The outlet on top of a pool-cleaning robot, where the user pushes on the filter bag.
- The bag's hose joint goes over a rim 52 mm in diameter and must not slip off in use.
- Below, it is fixed for good into a PVC flange with a plain bore of 48.2 mm, 15 mm deep. The pipe that feeds it has a 40 mm bore.
- It passes about 200 L/min of water with sand, hair and leaves.
- The bag weighs 2 kg with its dirt, and may hang from the outlet when the robot is lifted out.
- Chlorinated water and sun; wet hands pull the joint off after every run.
- 150 a year.

Cemented into a PVC flange, it has to be PVC as well. It is round throughout, so it is turned from rod in one piece.

The foot is a 48 mm spigot, 15 mm long, which fills the flange's bore and leaves 0.1 mm a side for cement. Above it the neck narrows to 45 mm. The rim then flares to 52 mm and is 11 mm high, so the hose joint has a 3.5 mm step to grip behind. Its top edge is rounded to 2 mm for pushing the joint on.

The bore is 38 mm, close to the pipe's 40, and opens to 42 at the mouth. At 200 L/min the water moves at 2.9 m/s. The neck's wall is 3.5 mm. A 20 N bag pulling sideways at the top, 41 mm above the flange, stresses it by only about 0.2 MPa.

CAD program (build123d, mm):

```python
"""Outlet socket."""

import math
from build123d import *

PIPE_D = 48
COVER_TOP = 292
OUTLET_D = 45
OUTLET_BORE = 38
OUTLET_RIM_D = 52
OUTLET_RIM = 11
OUTLET_TOP = 348
OVAL_T = 11
OVAL_BOSS = 4


def outline(points):
    """A polygon from (u, v) or (u, v, radius) corners."""
    face = Face(Wire.make_polygon([(p[0], p[1], 0) for p in points]))
    for u, v, radius in (p for p in points if len(p) == 3):
        face = face.fillet_2d(radius, [min(face.vertices(), key=lambda c: math.hypot(c.X - u, c.Y - v))])
    return face if face.normal_at().Z > 0 else -face


def half_section(points):
    """The half section of a round piece from (r, z) corners; a third figure is a radius, or a chamfer if it is negative."""
    corners = []
    for before, p, after in zip(points[-1:] + points[:-1], points, points[1:] + points[:1]):
        if len(p) == 3 and p[2] < 0:
            corners += [tuple(a - p[2] * (b - a) / math.dist(p[:2], q[:2]) for a, b in zip(p[:2], q[:2])) for q in (before, after)]
        else:
            corners.append(p)
    return Plane.XZ * outline(corners)


def outlet_socket_section():
    """The bag's hose joint goes over the rim."""
    top, foot = OUTLET_TOP - COVER_TOP, OVAL_T + OVAL_BOSS
    return half_section([(OUTLET_BORE / 2, 0, -1), (PIPE_D / 2, 0, -1), (PIPE_D / 2, foot), (OUTLET_D / 2, foot + 1.5), (OUTLET_D / 2, top - OUTLET_RIM - 3.5), (OUTLET_RIM_D / 2, top - OUTLET_RIM),
                         (OUTLET_RIM_D / 2, top, 2), (OUTLET_BORE / 2 + 2, top, -1), (OUTLET_BORE / 2 + 2, top - 8), (OUTLET_BORE / 2, top - 10)])


section = outlet_socket_section()

with BuildPart() as piece:
    revolve(section, Axis.Z)

result = piece.part
```
